- The pivot of a hand-held nail nipper: it joins two flat steel plates that lie face to face. Datum: the plane where they touch, z = 0.
- Front plate, z 0 to 3.25 mm: bore 5.0 mm, with a 90° countersink 6.5 mm wide at the outer face. This plate turns on the rivet.
- Rear plate, z 0 to −3.25 mm: bore 4.5 mm, with the same countersink at its outer face. This plate holds the rivet fast.
- Nothing may stand proud of either face.
- Worst load: 1,150 N of shear at z = 0.
- No end play. The joint must drag more than the 9 N mm with which a lever's weight would open it.
- Oiled; used in damp rooms and wiped with alcohol.
- 200,000 a year.

The rivet has to be spread cold and must not rust, which points to soft stainless 304. It is cold headed from wire, then ground on its journal and cone.

Two diameters follow from the two bores. A 4.97 mm journal gives the front plate 0.03 mm of play, and a 4.5 mm tail fills the rear one. Shear falls on the tail's section: 1,150 N / 15.9 mm² = 72 MPa, which is low even for soft steel.

The step between them ends 0.1 mm short of the rear plate. If it touched, it would stop the rivet from clamping. With the gap, an orbital riveter spreads the tail into its countersink and draws the plates together between two cones. Working the joint in then brings the drag down to 12 to 20 N mm.

The head is 6.3 mm across with a short straight rim, and both ends finish flush, 6.5 mm apart.

The part in CadQuery (millimetres):

```python
"""Rivet. As set: its cones hold the oiled laps together with no end play, and the joint is worked in until it drags with 12 to 20 N mm."""

import cadquery as cq

THICK = 6.5
HEAD_D, HEAD_RIM = 6.5, 0.1
BORE_D, TAIL_D, PIVOT_PLAY = 5, 4.5, 0.03
NIP = 0.02
DRAW = 0.1  # the journal ends this far short of the rear lever, so that setting draws the laps together


def rivet_head():
    """(radius, z) from the journal's end to the middle of the head; the cone lies in the front lever's countersink."""
    top, journal, rim = THICK / 2, (BORE_D - PIVOT_PLAY) / 2, HEAD_D / 2 - HEAD_RIM
    return [(journal, DRAW), (journal, top - HEAD_D / 2 + journal - NIP), (rim, top - HEAD_RIM - NIP), (rim, top), (0, top)]


top, tail = THICK / 2, TAIL_D / 2
result = (
    cq.Workplane("XZ")
    .polyline([(0, -top), (HEAD_D / 2, -top), (tail, HEAD_D / 2 - tail - top), (tail, DRAW), *rivet_head()])
    .close()
    .revolve(360, (0, 0, 0), (0, 1, 0))
)
```
